- Two to a motor, 40,000 a year: one at each end of a permanent-magnet rotor, where the rotor is balanced by adding small weights.
- Seat: a steel spigot, 21 s7, 5 mm long, ending at a shoulder 29.4 mm across. The magnets start at most 0.5 mm from that shoulder and reach 34 mm across.
- The ring must not lead flux from one magnet to the next.
- Room: a resin bore of at least 34.6 mm round it; at the front, a fixed bearing hub 6.5 mm from the shoulder.
- It turns at 6000 rpm and warms by 60 K.
- The weights must be placeable all round, and must not fly off.

A steel ring would short-circuit the magnets' ends, so I choose brass, which is not magnetic and turns fast from bar. The bore is 21 H7, reamed. On the s7 spigot that is a press fit, so it needs no glue or screw.

The ring is 5 mm thick, the full length of the spigot, which leaves 1.5 mm to the bearing hub. At 32 mm across it overlaps the magnets' ends and still clears the resin by 1.3 mm a side.

Eight holes of 2.5 mm, drilled in a jig on a 26.5 mm circle, take balancing putty. Each holds about 25 mm³. Putty in a hole has a wall outside it, so speed presses it into its seat, where a dab on a plain face could shear off. The holes leave 1.5 mm of brass toward both the bore and the rim. The edges of bore and rim are broken by 0.3 mm, which also leads the ring onto its spigot.

CAD program (CadQuery, mm):

```python
"""Balance ring."""

import cadquery as cq

EDGE_BREAK = 0.3
POLES = 8
BALANCE_D, BALANCE_BORE, BALANCE_T, BALANCE_PCD, BALANCE_HOLE = 32, 21, 5, 26.5, 2.5


def bush(bore, outside, length, c):
    """A turned ring with its four edges chamfered."""
    return (
        cq.Workplane("XY")
        .circle(outside / 2)
        .circle(bore / 2)
        .extrude(length)
        .edges("%CIRCLE")
        .chamfer(c)
    )


holes = (  # they take the balancing putty
    cq.Workplane("XY")
    .polarArray(BALANCE_PCD / 2, 0, 360, POLES)
    .circle(BALANCE_HOLE / 2)
    .extrude(BALANCE_T)
)

result = bush(BALANCE_BORE, BALANCE_D, BALANCE_T, EDGE_BREAK).cut(holes)
```
